The disc joins a motor's outer magnet ring to its shaft. Heights run forward from the rearmost plane, which nothing may pass.
- Shaft: 9.97 mm, with a 3 mm key standing 1.2 mm out. A 13 × 2 mm washer and screw hold the disc on.
- A 15 × 24 × 5 bearing's inner ring sits on it at 3.5 to 8.5.
- A fixed cover, 60 mm across with a 22 mm hole, begins at 2.8.
- A steel ring, 86 mm bore and 90 mm outside, starts at 3 and must stay tight at -20 °C.
- 42 magnets, 5 mm wide, are bonded in that ring from 5 forward, on an 82 mm bore. They need even spacing and support against 2.25 N m.
- Coils come down to 3, at radius 31 to 39, and need air.
- The magnets pull the disc in; the fitter must be able to lower and withdraw it gently.
- 2,560 rpm; 600 a year.

The steel ring carries the flux, so the disc can be light 6061. It is roughed on a lathe, and bore, bearing seat and spigot are finished in one set-up on the mill, which keeps them true to each other.

The web is 2.2 mm, which clears the coils by 0.8 mm and the cover by 0.6 mm. Six curved slots behind the coils let air in and leave spokes about 11.4 mm wide.

The spigot is 86.05 mm. From 20 to -20 °C the aluminium shrinks 0.04 mm more than the steel, so a little of the 0.05 mm press remains. The spigot's top 2 mm is a comb of 42 pockets, 5.1 mm wide, which space the magnets and back up their glue.

Three M3 holes at radius 20 take jacking screws that bear on the cover. A recess hides the end washer. The thinnest place is over the keyway, where the bearing seat keeps 0.9 mm of wall.

The part in CadQuery (millimetres):

```python
"""Rotor disc."""

import math
import cadquery as cq

BODY_D, WIDTH = 90, 38
BOND = 0.05  # glue gap on each side of a magnet
DISC_PRESS = 0.05
SLIP = 0.02
CLAMP_GAP = 0.3  # a shaft or hub ends this much short, so that the screw clamps what sits on it
EDGE, LEAD = 0.3, 0.5  # broken edge, lead-in
OUTPUT_BEARING, BEARING_SPAN = (35, 44, 5), 14  # 6707, clearance C3; from one to the other
ROTOR_BEARING = (15, 24, 5)  # 6802-2RS
KEY_W, KEY_L = 3, 6  # DIN 6885 A 3x3
KEY_WAY = 1.4
SCREW_D = 3
SEAL_LAND = 4
FLANGE_T = OUTPUT_BEARING[2] + SEAL_LAND
INPUT_RING_L = KEY_L
COVER_T = 1.9
COVER_LIP_D = 22
COVER_LIP = 0.7
COVER_L = COVER_LIP + ROTOR_BEARING[2]
THRUST_PLATE = (COVER_LIP_D, 47.6, 0.5)
STATOR_D = 81
FLANGE_Z = WIDTH - FLANGE_T
HOUSING_Z = FLANGE_Z - BEARING_SPAN
INPUT_RING_Z = HOUSING_Z - INPUT_RING_L
THRUST_Z = INPUT_RING_Z - THRUST_PLATE[2]
COVER_Z = THRUST_Z - COVER_L
HUB_Z = COVER_Z + COVER_T + CLAMP_GAP
ROTOR_BEARING_Z = COVER_Z + COVER_LIP
DISC_T = 3
POLES = 42
AIR_GAP = 0.5
MAGNET_T = 2
MAGNET_W = 5
MAGNET_BORE = STATOR_D + 2 * AIR_GAP
RING_BORE = MAGNET_BORE + 2 * MAGNET_T
WEB_T, SHOULDER_D, SHAFT_D = 2.2, 18, 10
DISC_SEAT_D = ROTOR_BEARING[0] - SLIP  # the end screw clamps disc and inner ring against a shoulder of the shaft
END_WASHER_T = 2
END_RECESS_D = 13.4
DISC_L = THRUST_Z - CLAMP_GAP
VENTS, VENT_R, VENT_W, VENT_ARC = 6, 35.5, 7, 30
SPIGOT_D, COMB_H, POCKET_W = RING_BORE + DISC_PRESS, 2, MAGNET_W + 2 * BOND  # the spigot ends in a comb, which spaces the magnets and takes their torque
COMB_TOP = HUB_Z + COMB_H
JACK_R, JACKS = 20, 3  # M3, for screws that bear on the rear cover: they let the bell down against the magnets' pull, and draw it off
DISC_OUT = [(BODY_D, 0, LEAD), (BODY_D, DISC_T), (SPIGOT_D, DISC_T), (SPIGOT_D, COMB_TOP, EDGE), (MAGNET_BORE, COMB_TOP), (MAGNET_BORE, WEB_T),
            (SHOULDER_D, WEB_T), (SHOULDER_D, ROTOR_BEARING_Z), (DISC_SEAT_D, ROTOR_BEARING_Z), (DISC_SEAT_D, DISC_L, EDGE)]
DISC_IN = [(END_RECESS_D, 0, EDGE), (END_RECESS_D, END_WASHER_T), (SHAFT_D, END_WASHER_T), (SHAFT_D, DISC_L, EDGE)]


def chamfered(outside, inside):
    """The two contours as (diameter, z) points, each chamfer worked out into its two ends."""
    loop = [*outside, *reversed(inside)]
    points = []
    for k, (d, z, *chamfer) in enumerate(loop):
        ends = []
        for d1, z1, *_ in (loop[k - 1], loop[(k + 1) % len(loop)]) if chamfer else ():
            share = chamfer[0] / math.hypot((d1 - d) / 2, z1 - z)
            ends.append((d + (d1 - d) * share, z + (z1 - z) * share))
        points.append(ends or [(d, z)])
    return sum(points[:len(outside)], []), sum(points[len(outside):], [])[::-1]


def half_section(outside, inside):
    """The sketch that a turned piece is revolved from."""
    outer, inner = chamfered(outside, inside)
    return cq.Workplane("XZ").polyline([(d / 2, z) for d, z in outer + inner[::-1]]).close()


def polar(radius, angle):
    """The point at a radius and an angle in degrees."""
    return radius * math.cos(math.radians(angle)), radius * math.sin(math.radians(angle))


disc = half_section(DISC_OUT, DISC_IN).revolve(360, (0, 0, 0), (0, 1, 0))
disc = disc.cut(cq.Workplane("XY").box(SHAFT_D / 2 + KEY_WAY, KEY_W, DISC_L, centered=(False, True, False)))

# cooling slots behind the coils
vent_in, vent_out = VENT_R - VENT_W / 2, VENT_R + VENT_W / 2
vent = (
    cq.Workplane("XY")
    .moveTo(*polar(vent_in, -VENT_ARC / 2))
    .threePointArc((vent_in, 0), polar(vent_in, VENT_ARC / 2))
    .tangentArcPoint(polar(vent_out, VENT_ARC / 2), relative=False)
    .threePointArc((vent_out, 0), polar(vent_out, -VENT_ARC / 2))
    .tangentArcPoint(polar(vent_in, -VENT_ARC / 2), relative=False)
    .close()
    .extrude(WEB_T)
)
for k in range(VENTS):
    disc = disc.cut(vent.rotate((0, 0, 0), (0, 0, 1), k * 360 / VENTS))

pockets = (
    cq.Workplane("XY", origin=(0, 0, HUB_Z))
    .polarArray((MAGNET_BORE + MAGNET_T) / 2, 0, 360, POLES)
    .rect(2 * MAGNET_T, POCKET_W)
    .extrude(COMB_H)
)
disc = disc.cut(pockets)

disc = (
    disc.faces("<Z")
    .workplane(origin=(0, 0, 0))
    .polarArray(JACK_R, 0, 360, JACKS)
    .cskHole(SCREW_D, SCREW_D + 2 * EDGE, 90, WEB_T)
)

result = disc
```
